The struts of a drone's landing gear and jet barrel end in bolted joints. We want one end fitting for both kinds of strut: tubes of 12 × 2 mm and of 10 × 1 mm. Each craft takes six, so 240 a year.

Take the M5 bolt's axis as the datum. The fitting lies flat on the ear of a collar. The ear's corners reach up to 12 mm from the bolt, on the strut's side too. The collar's round body begins 9 mm from the bolt. The tube's end is 18 mm from the bolt.

The largest pull or push is 211 N, when two struts take all of a 400 N jet. Vibration never stops in flight, and the joint gets wet.

Both tubes have an 8 mm bore, so a single plug fits them: 7.8 mm across and 22 mm long, with 0.1 mm a side for epoxy. The bond carries 211 / (π × 7.8 × 22) = 0.4 MPa.

A flat tongue 4 mm thick lies on the ear. The full 12 mm round begins only 14 mm from the bolt, so it clears the ear's corner at 12 mm. Beyond the bolt the nose ends at 6.5 mm, short of the collar's body at 9 mm.

The weakest place under the pull is beside the 5.5 mm hole, with about 25 mm² left: 211 / 25 = 8 MPa. The ear holds the tongue on one face only, 2 mm off the strut's axis, so the pull can also bend it, with up to 211 × 2 = 422 N·mm. On a section modulus of about 16 mm³ that adds 26 MPa. The 34 MPa in all is still little beside the 160 MPa or so that 7075-T6 bears for 500 million cycles, which suits a part that vibrates all its life.

Vibration also bends the tongue at its foot, 14 mm from the bolt, and there sharp inside corners would start cracks. Both corners therefore have a radius of 1 mm. That radius ends 13 mm from the bolt, still clear of the ear's corner.

Turning from 7075 bar makes plug, shoulder and nose; the two flats are then milled, by a cutter whose own corners leave the 1 mm radius, and the hole is drilled. Last, the part is black anodised, since bare 7075 corrodes in a wet joint.

The model, in OpenSCAD:

```openscad
// Rod eye.

$fn = 96;

CLEAR = 5.5;  // M5 bolt
LEAD_IN = 0.5;
GLUE_GAP = 0.1;  // a side, wherever a drawn tube is bonded with epoxy
STAY_D = 12;
STAY_WALL = 2;
EYE_REACH = 18;
EYE_NECK = 4;
EYE_SPIGOT = 22;
EYE_FILLET = 1;  // at the tongue's foot, where vibration bends it

// Half the section of a turned piece, from its outer line (radius, z).
module section(outside) {
    polygon(concat(
        [[0, outside[0][1]]],
        outside,
        [[0, outside[len(outside) - 1][1]]]
    ));
}

function eye_outside(d, spigot, nose) =
    let (r = spigot / 2 - GLUE_GAP)
    [
        [r - LEAD_IN, -EYE_REACH - EYE_SPIGOT],
        [r, LEAD_IN - EYE_REACH - EYE_SPIGOT],
        [r, -EYE_REACH],
        [d / 2, -EYE_REACH],
        [d / 2, nose - 2.5],
        [d / 2 - 2.5, nose]
    ];

// A plug for a tube's end, with a flat tongue whose bolt runs along y through the origin.
module eye(d, spigot, tongue, nose) {
    difference() {
        rotate_extrude() section(eye_outside(d, spigot, nose));

        // the tongue's flats, rounded at its foot
        for (a = [0, 180])
            rotate([0, 0, a])
                rotate([90, 0, 90])
                    linear_extrude(2 * d, center = true)
                        offset(r = EYE_FILLET) offset(delta = -EYE_FILLET)
                            translate([tongue / 2, EYE_NECK - EYE_REACH])
                                square([d, 2 * EYE_REACH]);

        rotate([90, 0, 0])
            cylinder(d = CLEAR, h = 2 * d, center = true);
    }
}

eye(d = STAY_D, spigot = STAY_D - 2 * STAY_WALL, tongue = 4, nose = 6.5);
```
